The mainsail of a small unmanned boat is spread by this spar, which is hinged to the mast by a pin. From that pin, the hinge fitting's shoulder is at 34 mm and the end fitting's at 652; both plugs are turned to suit the spar's bore and glued in. The mainsheet's strop goes round the spar at 202 mm, under a small eye strap with feet curved for a 20 mm tube and two 2.9 mm tapping screws at 183 and 204 mm on top. The sail's corner pulls at 519 mm. At the winch's stall the sheet pulls down with 200 N. Salt spray and sun are constant, and 12 are needed a year.

The sheet pulls down between the hinge and the sail's corner, so the boom works as a beam held up at both ends. The corner takes 200 × 202 / 519 = 78 N, which bends the boom at the strop with 78 × 0.317 = 25 N m.

A 6061 tube of 20 × 1.5 mm has a modulus of 375 mm³ and sees 66 MPa there. It is light, so it swings in little wind, and it needs only sawing to 618 mm, two holes and paint.

The holes are 2.4 mm pilots for the eye strap's screws. They lie on top, which this load puts in compression, so they don't start cracks. Each goes through one wall only.

The ends are cut square and bear on the shoulders of their plugs.

CAD program (OpenSCAD, mm):

```openscad
// Boom. Z runs along it from its hinge end, which lies 34 mm from the hinge's pin; its top faces -X.

$fn = 96;

PILOT_D = 2.4;
BOOM_D = 20;
BOOM_WALL = 1.5;
BOOM_FROM = 34;
BOOM_TO = 652;
SHEET_STROP = 202;
STROP_TILT = 35;
CORD_D = 4;
SADDLE_HOLES = 21;

AFTWARD = [0, -90, 0];
SADDLE_Z = SHEET_STROP - (BOOM_D + CORD_D) / 2 * tan(STROP_TILT);

eps = 0.01;

module tube(outside, bore, length) {
    difference() {
        cylinder(d = outside, h = length);
        translate([0, 0, -eps])
            cylinder(d = bore, h = length + 2 * eps);
    }
}

difference() {
    tube(BOOM_D, BOOM_D - 2 * BOOM_WALL, BOOM_TO - BOOM_FROM);
    for (way = [-1, 1])
        translate([0, 0, SADDLE_Z + way * SADDLE_HOLES / 2 - BOOM_FROM])
            rotate(AFTWARD)
                cylinder(d = PILOT_D, h = BOOM_D);
}
```
